A drone's battery slides in under the body from the rear and must end its travel before it reaches the camera. This part is what it meets.
- It hangs from the underside of a 2 mm plate. Two 2.2 × 8 mm tapping screws come down through the plate, 32 mm apart.
- The battery is 60 mm wide; its top is 4.5 mm below the plate, with edges rounded to 3 mm.
- Between the battery's end and the camera's back there are 6 mm, and the screws lie 2.75 mm ahead of the battery's end.
- Load: 1 kg at 3 g, 30 N forward.
- 300 a year, dry outdoor use.

A small plastic piece at 300 a year is a printing job. PA12 takes tapping screws well, so no inserts are needed.

Depth is the hard limit, so the part is 5.5 mm deep and leaves 0.5 mm to the camera. It is a 2 mm wall, 44 mm long, flush with the battery's end, with a 5.5 mm square post round each screw. The posts give the 1.7 mm pilot holes 1.9 mm of plastic all round, and 7 mm of depth for the 6 mm of screw that comes through the plate.

It hangs down 14 mm. After the 4.5 mm gap and the rounded edge, 6.5 mm of flat contact remains. The push acts some 11 mm below the plate and tries to tip the stop about its front edge, which pulls each screw with roughly 60 N. A shorter stop would lower that, but the battery might slip under it.

CAD program (OpenSCAD, mm):

```openscad
// Battery stop. Hangs from z = 0; the battery meets its face at +y.

$fn = 96;

stop = [44, 5.5, 14];  // ends the battery's way, behind the camera
stop_wall = 2;
stop_screw_x = 16;
pilot_hole = [1.7, 7];  // for a 2.2 mm tapping screw
corner_r = 0.8;
eps = 0.01;

length = stop[0];
depth = stop[1];
height = stop[2];

module round_corners(r) {
    offset(r = r) offset(delta = -r)
        offset(r = -r) offset(delta = r)
            children();
}

module section() {
    round_corners(corner_r) {
        translate([0, (depth - stop_wall) / 2])
            square([length, stop_wall], center = true);
        for (x = [stop_screw_x, -stop_screw_x])
            translate([x, 0])
                square(depth, center = true);
    }
}

difference() {
    translate([0, 0, -height])
        linear_extrude(height)
            section();
    for (x = [stop_screw_x, -stop_screw_x])
        translate([x, 0, -pilot_hole[1]])
            cylinder(d = pilot_hole[0], h = pilot_hole[1] + eps);
}
```
